Between a closed bench bay and an electrical cabinet we need a wall that keeps hands and dirt away from live parts.

It fills a frame opening 740 wide and 530 high; take its centre as datum, x toward the back, y up. Each corner has a bracket with 40 mm legs and an M5 thread 14 mm in from both edges. The brackets' faces lie 1.5 mm below the frame's face, and the wall must finish flush with it. Behind it there is 28 mm of free depth.

Two motor cables pass at (-315, 5) in a grommet for a 20 mm hole, and sensor cables at (-315, 195) in one for a 12 mm hole. The wall must be earthed through its screws and must not drum when a fan runs at 2650 rpm or a hand leans on it. The air is dry. 20 a year.

The brackets leave exactly 1.5 mm, so the wall is 1.5 mm steel sheet, laser-cut, folded and powder coated. The coating is kept off under the screw heads, so that they earth it.

A flat sheet of this size, held only at four corners, would drum. All four edges are therefore folded back to a depth of 18 mm, well inside the free 28. The folds stop 2.5 mm short of the brackets' 40 mm legs, with a relief slot at each end so that the sheet doesn't tear at the bend.

The folds stiffen the edges, but not the middle. Even with its edges held all round, a flat field of 739 x 529 in 1.5 mm steel swings at 20 Hz, and in two halves at 40 Hz, within 10% of the fan's 44. Bare, the wall could therefore still drum. So a self-adhesive butyl damping mat with aluminium facing, 500 x 300 x 2, is stuck to the middle of its back after coating. The swing in two halves stays near the fan's 44 Hz, but the mat raises the sheet's loss factor from about 0.01 to about 0.1, which cuts the swing at resonance from about 100 times to 10. A push from a hand dies out ten times sooner too. The mat ends 55 short of the cable holes, and its 2 mm lie well within the depth of the folds.

The outline is 739 x 529, which leaves 0.5 mm at each edge for the frame's tolerance. Four 5.5 holes on 712 x 502 meet the brackets' threads. The two cable holes are cut in the same laser run.

CAD program (FreeCAD, mm):

```python
"""Partition. It lies flat here: x and y are the brief's, and z runs from the flush face toward the cabinet.
So BACK is the wall's way up, and UP faces the cabinet.
After coating, a damping mat of 500 x 300 x 2 is stuck to the middle of the face at z = -1.5; it isn't drawn."""

import FreeCAD as App
import Part
from FreeCAD import Vector
import math

RIGHT, BACK, UP = Vector(1, 0, 0), Vector(0, 1, 0), Vector(0, 0, 1)
CLEAR = {3: 3.4, 4: 4.5, 5: 5.5, 6: 6.6, 8: 9}


def grid(us, vs):
    return [(u, v) for u in us for v in vs]


def corners(width, height):
    return grid((-width / 2, width / 2), (-height / 2, height / 2))


DEPTH = 800
CELL, WIDE = 30, 60  # 30-series profile, slot 8
CASTOR_H = 75
FOOT_T = 15
BASE_Z = CASTOR_H + FOOT_T
SEAT_Z = 740
SILL_Z = BASE_Z + WIDE
MID_Y = DEPTH / 2
MIDDLE_POST = SEAT_Z - WIDE - SILL_Z
CROSS_RAIL = DEPTH - 2 * CELL
BRACKET_LEG = 40
SHEET = 1.5
PANEL_GAP = 0.5
PANEL_SCREW = 14
PANEL_FOLD, FOLD_GAP = 18, 2.5  # depth of a panel's folded edges; their ends stop short of the brackets
GROMMET_D = 20
BUSH_D = 12
PARTITION_HOLE, PARTITION_BUSH = (85, 420), (85, 610)  # from the machine's front, and from the floor
MIDDLE_BAY = (CROSS_RAIL, MIDDLE_POST)
CABINET_Z = SILL_Z + MIDDLE_POST / 2


def holes(d, z0, z1, spots=((0, 0),)):
    """Cylinders square to the sheet, from z0 to z1."""
    return [Part.makeCylinder(d / 2, z1 - z0, Vector(x, y, z0)) for x, y in spots]


def notch(edge, end):
    """Room for a fold at the +x edge, with a bend relief at each end."""
    mid = SHEET / 2
    outside, bend, relief = edge + SHEET, edge - 2 * SHEET, edge - 3 * SHEET + mid

    def point(x, y):
        return Vector(x, y, -SHEET)

    wire = Part.Wire([
        Part.makePolygon([point(relief, end + SHEET), point(outside, end + SHEET),
                          point(outside, -end - SHEET), point(relief, -end - SHEET)]),
        Part.Arc(point(relief, -end - SHEET), point(relief - mid, -end - mid), point(relief, -end)).toShape(),
        Part.makePolygon([point(relief, -end), point(bend, -end), point(bend, end), point(relief, end)]),
        Part.Arc(point(relief, end), point(relief - mid, end + mid), point(relief, end + SHEET)).toShape(),
    ])
    return Part.Face(wire).extrude(UP * SHEET)


def folded(edge, end):
    """Sheet folded down at the +x edge, bent at an inside radius of one thickness."""
    inner, outer = SHEET, 2 * SHEET
    x, z = edge - outer, -outer  # centre of the bend
    diagonal = math.sqrt(0.5)

    def point(u, v):
        return Vector(u, -end, v)

    wire = Part.Wire([
        Part.Arc(point(x, 0), point(x + outer * diagonal, z + outer * diagonal), point(edge, z)).toShape(),
        Part.makePolygon([point(edge, z), point(edge, -PANEL_FOLD),
                          point(edge - SHEET, -PANEL_FOLD), point(edge - SHEET, z)]),
        Part.Arc(point(edge - SHEET, z), point(x + inner * diagonal, z + inner * diagonal),
                 point(x, -SHEET)).toShape(),
        Part.makePolygon([point(x, -SHEET), point(x, 0)]),
    ])
    return Part.Face(wire).extrude(BACK * (2 * end))


def panel_screws(width, height):
    return corners(width - 2 * PANEL_SCREW, height - 2 * PANEL_SCREW)


def panel(width, height, folds=(RIGHT, BACK)):
    """It is screwed at its corners only; between them, the pairs of edges that face these ways are folded in for stiffness."""
    size = Vector(width, height, 0)
    sheet = Part.makeBox(width - 2 * PANEL_GAP, height - 2 * PANEL_GAP, SHEET,
                         Vector(PANEL_GAP - width / 2, PANEL_GAP - height / 2, -SHEET))
    sheet = sheet.makeFillet(2, [e for e in sheet.Edges if e.Length < 2 * SHEET])
    notches, lips = [], []
    for way in folds:
        edge = size.dot(way) / 2 - PANEL_GAP
        end = abs(size.dot(UP.cross(way))) / 2 - BRACKET_LEG - FOLD_GAP
        turn = math.degrees(math.atan2(way.y, way.x))
        for angle in (turn, turn + 180):
            notches.append(notch(edge, end).rotated(Vector(0, 0, 0), UP, angle))
            lips.append(folded(edge, end).rotated(Vector(0, 0, 0), UP, angle))
    sheet = sheet.cut(notches).multiFuse(lips).removeSplitter()
    return sheet.cut(holes(CLEAR[5], -SHEET, 0, panel_screws(width, height)))


sheet = panel(*MIDDLE_BAY)
for d, (y, z) in ((GROMMET_D, PARTITION_HOLE), (BUSH_D, PARTITION_BUSH)):
    sheet = sheet.cut(holes(d, -SHEET, 0, [(y - MID_Y, z - CABINET_Z)]))

result = sheet
Part.show(result)
```
